This is the lower half of the sleeve of a plug-in server fan module. It slides on the bay's floor and carries two socket holders.

Datum: mid-plane x = 0, sleeve's inner end y = 0, underside z = 0; mm.
- The bay is 66.6 wide inside. Nothing may stand out from floor or walls.
- The upper half starts at z = 30. Its M3 threads lie behind the walls, at x = ±32.2, y = -3.5, z = 23.
- The guard has the same threads at y = 112, z = 23, and two lugs, 8 x 0.8, that reach down to z = 0.1 at x = ±18, y = 130.
- Holders sit at x = ±24.2. Each has a toe 2.5 thick reaching to y = -4.9, with a groove 2.6 wide and 0.6 deep beneath, closed at y = -1.05. A 2 mm screw enters from below at y = 4.8.
- Each socket takes 36 N along y, either way, 7 above the holder's underside.
- 100,000 a year.

The tray has to hold two sockets firmly and still be flat outside. Galvanised DX51D, 0.8 thick, gives that from one progressive die. At 66 wide it has 0.3 of play at each side.

A hook 7.5 wide is curled up from the floor over each toe, with 2.8 beneath it for the 2.5 toe. Pushing the module home tips the holder: 36 N x 7 / 11.7 = 22 N lifts the hook's tip. Over an arm of 3.4 that is about 90 MPa in the hook, without counting the screw.

A half-sheared peg, 2.5 across and 0.45 high, stands in each toe's groove. It stops the holder from turning and backs up the screw when the socket unplugs.

Screw holes are countersunk 0.55 deep, so that small undercut heads lie 0.1 under the face. Slots of 8.4 x 1.0 take the guard's lugs. From y = 9.5 on, the walls end at z = 29.8, which leaves 0.2 at the seam.

The model, in CadQuery:

```python
"""Tray."""

import cadquery as cq

WIDTH = 66
LENGTH = 132
T, BEND_R = 0.8, 0.8
RELIEF = BEND_R + T + 0.5  # from a flange's outer face to the edge beside it
SIDE = WIDTH / 2
SEAM, SEAM_GAP = 30, 0.2
LAP_TOP, LAP_LOW, LAP_FRONT, LAP_END, LAP_R = 27.2, 19.4, -7.5, 9, 2.5
LAP_SCREW = (-3.5, 23)
TRAY_SCREW = (112, 23)
SCREW = (3, 4, 4.5)
HOLDER_SCREW = (2, 5, 3.5)
HEAD_RIM = 0.1
SUNK = 0.1
SINK = 0.55
HOLDER_SCREW_Y = 4.8
PEG_Y, PEG_D, PEG_H = -2.5, 2.5, 0.45  # a half-shear under each hook keeps the holder from turning
FLOOR_FRONT, NOTCH_W, NOTCH_MOUTH, NOTCH_STEP, NOTCH_END = -4.4, 20.4, 27, -0.5, 5
NOSE_Y, NOSE_LOW, NOSE_TOP, NECK_Y = -8.5, 4.2, 16.2, -5
SIDE_SLOT = (3, 11.8, 13, 3)  # y, z, length, height
HOOK_W, HOOK_H, HOOK_L = 7.5, 4.4, 3.8
HOOK_Y = FLOOR_FRONT - RELIEF
SOCKET_X = 24.2
FIT = 0.2
FACE_Y = 130.4
LUG_W = 8
LUG_X = 18


def outline(corners):
    """A face through corners (u, v) or (u, v, radius)."""
    points = [c[:2] for c in corners]
    face = cq.Sketch().polygon([*points, points[0]])
    for u, v, r in (c for c in corners if len(c) == 3):
        face = face.vertices(cq.selectors.NearestToPointSelector((u, v, 0))).fillet(r).reset()
    return face


def sink_sizes(screw):
    """Hole and mouth of the countersink for a screw."""
    mouth = screw[2] + 2 * (HEAD_RIM + SUNK)
    return mouth - 2 * SINK, mouth


def tray_wall():
    """The tray's wall above its bend, as (y, z, radius), from front to rear."""
    top, foot = SEAM - SEAM_GAP, BEND_R + T
    return [(FLOOR_FRONT, foot), (FLOOR_FRONT, NOSE_LOW, 0.5), (NOSE_Y, NOSE_LOW, 1), (NOSE_Y, NOSE_TOP, 1), (NECK_Y, NOSE_TOP, 0.5),
            (NECK_Y, NOSE_TOP + 1.4, 0.5), (LAP_FRONT, LAP_LOW, 1), (LAP_FRONT, LAP_TOP, LAP_R),
            (LAP_END + 0.5, LAP_TOP, 0.5), (LAP_END + 0.5, top, 0.5), (LENGTH, top, 1), (LENGTH, foot)]


NOTCH = [(NOTCH_W / 2, NOTCH_END, 1), (NOTCH_W / 2, NOTCH_STEP, 2), (NOTCH_MOUTH / 2, FLOOR_FRONT, 2)]
FLOOR_SLOT = (LUG_X, FACE_Y - T / 2, LUG_W + 2 * FIT, T + FIT)  # x, y, width, length; for the guard

foot = BEND_R + T

floor_face = (
    outline([(0, NOTCH_END), *NOTCH, (SIDE - foot, FLOOR_FRONT), (SIDE - foot, LENGTH), (0, LENGTH)])
    .push([FLOOR_SLOT[:2]])
    .rect(*FLOOR_SLOT[2:], mode="s")
    .reset()
)
floor = cq.Workplane("XY").placeSketch(floor_face).extrude(T)

peg = cq.Workplane("XY", origin=(SOCKET_X, PEG_Y, 0)).circle(PEG_D / 2).extrude(T + PEG_H)
peg_recess = cq.Workplane("XY", origin=(SOCKET_X, PEG_Y, 0)).circle(PEG_D / 2 - 0.05).extrude(PEG_H)

bend_face = outline([
    (SIDE - 2 * foot, 0), (SIDE, 0, BEND_R + T), (SIDE, foot + T),
    (SIDE - T, foot + T), (SIDE - T, T, BEND_R), (SIDE - 2 * foot, T),
])
bend = cq.Workplane("XZ", origin=(0, LENGTH, 0)).placeSketch(bend_face).extrude(LENGTH - FLOOR_FRONT)

side_slot = (
    cq.Workplane("YZ", origin=(SIDE, *SIDE_SLOT[:2]))
    .box(*SIDE_SLOT[2:], 4 * T)
    .edges("|X")
    .fillet(0.5)
)
wall = cq.Workplane("YZ", origin=(SIDE, 0, 0)).placeSketch(outline(tray_wall())).extrude(-T).cut(side_slot)

hook_face = outline([
    (FLOOR_FRONT, 0), (HOOK_Y, 0, BEND_R + T), (HOOK_Y, HOOK_H, BEND_R + T), (HOOK_Y + HOOK_L, HOOK_H),
    (HOOK_Y + HOOK_L, HOOK_H - T), (HOOK_Y + T, HOOK_H - T, BEND_R), (HOOK_Y + T, T, BEND_R), (FLOOR_FRONT, T),
])
hook = cq.Workplane("YZ", origin=(SOCKET_X - HOOK_W / 2, 0, 0)).placeSketch(hook_face).extrude(HOOK_W)

tray = (
    floor.union(peg)
    .cut(peg_recess)
    .union(bend)
    .union(wall)
    .union(hook)
    # the holder's screw, sunk from below
    .copyWorkplane(cq.Workplane("YX"))
    .pushPoints([(HOLDER_SCREW_Y, SOCKET_X)])
    .cskHole(*sink_sizes(HOLDER_SCREW), 90)
    # the wall's screws, sunk from outside
    .copyWorkplane(cq.Workplane("YZ", origin=(SIDE, 0, 0)))
    .pushPoints([LAP_SCREW, TRAY_SCREW])
    .cskHole(*sink_sizes(SCREW), 90)
    .mirror("YZ", union=True)
)

result = tray
```
